- Job: spreads the load of a robot's welded pedestal into a concrete floor and holds it down.
- Datum: centre of the plate's top face.
- Pedestal: four 140 mm square legs, centred at x and y = ±410 mm, welded on. Its outside is 960 mm square.
- Floor: M20 anchors, at least 500 mm apart, with room to drill beside the pedestal.
- Available floor: 1,500 mm along x, 2,300 mm along y.
- Worst load, when the arm hits a stop: about 35 kN m of tilting in any direction, or 23 kN m of twist about the vertical.
- Indoors, with dust and wash-down.
- 300 a year.

The anchors must stand outside the pedestal, where a drill can reach them. I put four along each long edge at x = ±580 mm, 100 mm clear of the pedestal's side, and space them 620 mm apart. That gives a plate of 1,300 × 2,000 mm, inside the floor area.

Thickness follows from bending between pedestal and anchors. Tilting along y is the worst case. If only the two anchors at y = 310 mm resist it, each pulls 35 / 0.79 / 2 = 22 kN, with the plate tipping over the pedestal's far side. Over 100 mm that is 2,200 N m. A 200 mm wide strip, 20 mm thick, then sees 2,200,000 / 13,333 = 165 MPa, within the limit of S235, which also welds readily to the legs.

The plate is laser-cut with 20 mm corner radii. The eight holes are 22 mm, so the anchors can be a little out of place. It is painted together with the pedestal after welding.

The model, in build123d:

```python
"""Floor plate. The origin is the centre of its underside; the brief's datum, on the top face, lies at z = 20."""

import math
from typing import NamedTuple
from build123d import *

X, Y, Z = Vector(1, 0, 0), Vector(0, 1, 0), Vector(0, 0, 1)
PITCH = {3: 0.5, 4: 0.7, 5: 0.8, 6: 1.0, 8: 1.25, 10: 1.5, 12: 1.75, 16: 2.0, 20: 2.5, 24: 3.0}  # ISO 261 coarse
CLEAR = {3: 3.4, 4: 4.5, 5: 5.5, 6: 6.6, 8: 9, 10: 11, 12: 13.5, 16: 17.5, 20: 22, 24: 26}  # ISO 273 medium
DRILL_POINT = 140
LEAD_IN = 0.8


class Holes(NamedTuple):
    """Like holes in one face. kind: clear, tap, ream, bore (H7, boring head) or seat (H7, milled round)."""
    at: list
    out: Vector
    d: float
    depth: float
    kind: str = "clear"
    blind: bool = False
    sink: tuple = (0, 0)
    fine: float = 0

    @property
    def pitch(self):
        return self.fine or PITCH[self.d]


def facing(at, out):
    return Plane(origin=at, x_dir=Y if abs(Vector(out).X) > 1e-6 and abs(Vector(out).Y) < 1e-6 else X if abs(Vector(out).X) < 1e-6 else Z, z_dir=out)


def points_on(centre, out, spots):
    return [facing(centre, out).from_local_coords(spot) for spot in spots]


def corners(width, height):
    return [(u * width / 2, v * height / 2) for u, v in ((1, 1), (-1, 1), (-1, -1), (1, -1))]


FLOOR_PLATE = (1300, 2000, 20)
ANCHOR_HOLES = Holes(points_on((0, 0, FLOOR_PLATE[2]), Z, corners(1160, 1860) + corners(1160, 620)), Z, CLEAR[20], FLOOR_PLATE[2])


def path(points, closed=False):
    """Lines through (u, v) or (u, v, corner radius)."""
    spots, runs = [Vector(p[0], p[1]) for p in points], []
    for k, (spot, given) in enumerate(zip(spots, points)):
        if len(given) < 3 or not closed and k in (0, len(points) - 1):
            runs.append([spot])
            continue
        back, on = (spots[k - 1] - spot).normalized(), (spots[(k + 1) % len(spots)] - spot).normalized()
        half = math.radians(back.get_angle(on)) / 2
        reach = given[2] / math.tan(half)
        runs.append([spot + back * reach, spot + (back + on).normalized() * (given[2] / math.sin(half) - given[2]), spot + on * reach])
    edges = []
    for run, following in zip(runs, runs[1:] + runs[:closed]):
        edges += [Edge.make_three_point_arc(*run)] if len(run) == 3 else []
        edges.append(Edge.make_line(run[-1], following[0]))
    return Wire(edges)


def outline(points):
    face = Face(path(points, closed=True))
    return face if face.normal_at().Z > 0 else -face


def drill_size(holes):
    """Diameter and full depth of the drill that starts a hole."""
    if holes.kind == "tap":
        return round(holes.d - holes.pitch + 0.01, 1), holes.depth + 2.5 * holes.pitch * holes.blind
    return (holes.d - 0.25, holes.depth + 2 * holes.blind) if holes.kind == "ream" else (holes.d, holes.depth)


def drill(*patterns):
    cutters = []
    for holes in patterns:
        r, (sink_d, sink) = holes.d / 2, holes.sink
        if sink:
            wall = [(0, 1), (sink_d / 2, 1), (sink_d / 2, -sink), (r, -sink)]
        elif holes.kind in ("ream", "bore", "seat"):
            wall = [(0, 0), (r + LEAD_IN, 0), (r, -LEAD_IN)]
        else:
            wall = [(0, 0), (r, 0)]
        floor = [(r, -holes.depth), (0, -holes.depth)]
        if holes.blind and holes.kind in ("tap", "ream"):
            core, deep = drill_size(holes)
            floor[1:] = [(core / 2, -holes.depth), (core / 2, -deep), (0, -deep - core / 2 / math.tan(math.radians(DRILL_POINT / 2)))]
        cutter = Solid.revolve(Plane.XZ * outline(wall + floor), 360, Axis.Z)
        cutters += [facing(at, holes.out).location * cutter for at in holes.at]
    add(cutters, mode=Mode.SUBTRACT)


with BuildPart() as plate:
    with BuildSketch():
        RectangleRounded(*FLOOR_PLATE[:2], 20)
    extrude(amount=FLOOR_PLATE[2])
    drill(ANCHOR_HOLES)

result = plate.part
```
